- Carries one disposable 10 µL tip on an eight-channel pipette and forms the air channel above it. Heights run up from its lower end.
- Tip: standard cone, 3.1 mm at the end, widening 0.07 mm per mm; the tip seats 5 mm deep. Fitting pushes up with as much as 15 N, some 250,000 times in five years.
- Piston: 1.0 mm across, on the axis, coming down to 10 mm. Trapped air should be small.
- Rubber seal round the piston: flange 3.9 mm across and 1.5 mm thick, to be squeezed to 1.2 mm under a flat face at 31 mm. Its 3.0 mm skirt hangs 1.3 mm lower.
- A sleeve with an M6 x 0.75 thread pulls the holder against that face. The sleeve starts at 25 mm with a counterbore 7 mm wide and 1 mm deep.
- Ejector: a tube, 4.1 mm in bore at 5.5 mm, and a plate with a 4.6 mm hole at 24 mm slide 6 mm down round the holder.
- 40,000 a year; five autoclave cycles at 121 °C.

At 40,000 a year, with a thread, a seal seat and a precise cone on one small piece, this is an injection moulding. PVDF stands the steam and is tough enough for repeated tip fitting.

- **Cone:** the standard taper runs for 8 mm, 3 mm past the seat. The mould parts at the shoulder, 25 mm up, so no seam crosses the sealing face. The gate sits just above the shoulder, where the sleeve's counterbore clears what is left of it.
- **Shank:** it grows only to 4.0 mm at the shoulder, which leaves 0.3 mm all round in the ejector plate's hole.
- **Bore:** 1.22 mm at its narrowest, 0.11 mm clear of the piston on each side, so little air is trapped. It widens both ways from there, because two mould pins meet in the middle.
- **Seal seat:** 4.1 mm wide and 1.2 mm deep, which squeezes the flange by 20%. The pocket below is 3.1 mm wide, so the skirt hangs free.
- **Load:** 15 N on the 5.6 mm² ring at the cone's end is 2.7 MPa.

The model, in build123d:

```python
"""Tip holder."""

from build123d import *

CONE_D, CONE_TAPER, CONE_L = 3.1, 0.07, 8  # tip cone 10
SKIRT_D = 3
SKIRT_L = 1.3
GLAND_D, GLAND_H, HOLDER_L = 4.1, 1.2, 31  # clamps the seal's flange by 20 %
SLEEVE_AT = 25
UNION = 6


def turned(*points):
    """A profile of (r, z) points, revolved about Z."""
    with BuildPart() as solid:
        with BuildSketch(Plane.XZ):
            Polygon(*points, align=None)
        revolve(axis=Axis.Z)
    return solid.part


floor = HOLDER_L - GLAND_H

result = turned((0.78, 0), (CONE_D / 2, 0), ((CONE_D + CONE_TAPER * CONE_L) / 2, CONE_L), (2, SLEEVE_AT), (UNION / 2, SLEEVE_AT), (UNION / 2, HOLDER_L),
              (GLAND_D / 2, HOLDER_L), (GLAND_D / 2, floor), (SKIRT_D / 2 + 0.05, floor), (SKIRT_D / 2 + 0.02, floor - SKIRT_L - 0.3), (0.75, floor - SKIRT_L - 0.6), (0.61, floor / 2))
```
